A balance pan hangs from a wire, and the wire from a small steel bearing on a knife edge. The part between wire and bearing is needed, 400 a year.

Heights are from the knife edge, lengths from its middle, along it.
- Bearing: 5 mm wide, 9 mm long at its foot, from 1.5 mm below the edge to 4.5 mm above it. A 1.5 x 8 mm spring pin goes through it, square to the edge, 2.2 mm up; this part holds the pin and swings with it.
- Knife: 11.2 mm long. This part must keep the bearing from creeping off its ends.
- Wire: 2.5 mm, lying along the edge's direction over the pin. Its underside is an arc of 3.75 mm radius about the pin, falling at 38° on both sides.
- Beam: its top lies 3.5 mm below the edge, and a shoulder rises 7 mm to one side of it.
- The part rocks 9° either way with the bearing.
- Load: 3.5 N. Indoors.

This is a small frame around the bearing with a saddle on top for the wire. It is brass, because the wire is soldered to it. The outline is laser cut from 8 mm plate, the pin's hole is drilled, and the window is milled with 1.5 mm corners.

The window runs from top to bottom, 12 mm long and 5.2 mm wide. The bearing has 0.1 mm a side in it. The knife has 0.4 mm at each end, so the window's ends stop any creep before the bearing leaves the edge.

The plate's 8 mm thickness leaves 1.4 mm cheeks, in which the 1.5 mm hole grips the pin. It also keeps 3 mm from the beam's shoulder, enough for rocking.

The top follows the wire, with a 3.75 mm crown and 38° slopes. The frame is 18 mm long, which gives a solid 3 mm at each end for the wire's solder. Its underside is 2 mm below the edge and 1.5 mm above the beam.

The part in CadQuery (millimetres):

```python
"""Stirrup, drawn lying on its side: from the middle of the knife edge, x runs along the edge and y points up."""

from math import cos, radians, tan
import cadquery as cq

SLIP_FIT = 0.1
END_BEARING_W = 5
PIVOT_Z = 2.2
PIVOT_D = 1.5
STIRRUP_T, STIRRUP_L, STIRRUP_FOOT, WINDOW_L, WINDOW_R = 8, 18, -2, 12, 1.5
WIRE_D = 2.5
BOW_R = 5
BOW_SLOPE = 38


def gable(y, radius):
    """The height, at a distance y along the edge, of a slope that leaves a circle about the hanger's pin."""
    return PIVOT_Z + radius / cos(radians(BOW_SLOPE)) - y * tan(radians(BOW_SLOPE))


radius, half = BOW_R - WIRE_D / 2, STIRRUP_L / 2

window = (
    cq.Workplane("XZ")
    .rect(WINDOW_L, END_BEARING_W + 2 * SLIP_FIT)
    .extrude(STIRRUP_L, both=True)
    .edges("|Y")
    .fillet(WINDOW_R)
)

result = (
    cq.Workplane("XY")
    .polyline(
        [
            (-half, gable(half, radius)),
            (-half, STIRRUP_FOOT),
            (half, STIRRUP_FOOT),
            (half, gable(half, radius)),
            (0, gable(0, radius)),
        ]
    )
    .close()
    .extrude(STIRRUP_T / 2, both=True)
    .edges("|Z and >Y")
    .fillet(radius)
    .cut(window)
    .faces(">Z")
    .workplane(origin=(0, PIVOT_Z, 0))
    .hole(PIVOT_D)
)
```
